Under the ASA body of a pool cleaner goes a ring that carries two soft parts. Heights are from the pool floor. The body's flange has a recess at 21 mm, 106.2 mm across and 0.8 mm deep, with a 35 degree cone round its edge. A soft disc, 2.5 mm thick with a 107.5 mm bore, must turn freely just under the flange. A soft sole, 130 mm across, will be shaped to grip the ring from below, and the owner pulls it off by hand; the ring must stay above 12 mm. Valve parts pass through the middle, so 98 mm must stay clear. When the cleaner is hauled in, the disc drags on the ring with up to 100 N. It lives in chlorinated water; 30,000 are needed a year.

The ring is cemented for good, so it is ASA like the body, and injection moulded with one core for the bore.

Its neck is 106 mm across and ends in a cone that centres it in the recess. Cone and top face give about 1,190 mm² of cement, so a 100 N drag makes only 0.08 MPa. A 114 mm step at 17.5 mm carries the disc. That leaves a groove 3.5 mm high for 2.5 mm of disc, with 0.75 mm of play round the neck.

Below the step a ledge, 124 mm across and 2.2 mm thick, stands out 5 mm for the sole to hook over. It is low enough for a soft disc to be stretched past it when worn. The bore is 99 mm and opens out at the bottom, which leads the valve parts in.

The model, in CadQuery:

```python
"""Bottom cover. A ring under the flange: the disc turns on its neck and step, the pad grips its ledge, and baffle and hammer pass through it."""

from math import radians, tan
import cadquery as cq

FLANGE_Z = 21
NECK_D, NECK_BORE, NECK_SEAT, SEAT_SLOPE = 106, 99, 0.8, 35
STEP_D, STEP_Z, LEDGE_D, LEDGE_Z, LEDGE_T = 114, 17.5, 124, 13, 2.2


def tand(a):
    return tan(radians(a))


def turned(*profile):
    """A body of revolution about z, from corners (radius, height) or (radius, height, fillet)."""
    points = [p[:2] for p in profile]
    section = cq.Sketch().polygon(points + points[:1])
    for p in profile:
        if len(p) > 2:
            corner = cq.selectors.NearestToPointSelector((p[0], p[1], 0))
            section = section.reset().vertices(corner).fillet(p[2]).reset()
    return cq.Workplane("XZ").placeSketch(section).revolve(360, (0, 0, 0), (0, 1, 0))


def neck_seat(r):
    """Corners of the shallow cone that centres the bottom cover's neck, of radius r, under the flange."""
    return [(r, FLANGE_Z), (r - NECK_SEAT / tand(SEAT_SLOPE), FLANGE_Z + NECK_SEAT)]


r, bore, step, ledge = NECK_D / 2, NECK_BORE / 2, STEP_D / 2, LEDGE_Z + LEDGE_T
outside = [(LEDGE_D / 2, LEDGE_Z), (LEDGE_D / 2 - 0.05, ledge, 0.6), (step, ledge), (step - 0.05, STEP_Z, 0.5), (r, STEP_Z, 0.4), *neck_seat(r - 0.05)]

result = turned((r, LEDGE_Z), *outside, (bore, FLANGE_Z + NECK_SEAT), (bore + 0.1, STEP_Z - 1))
```
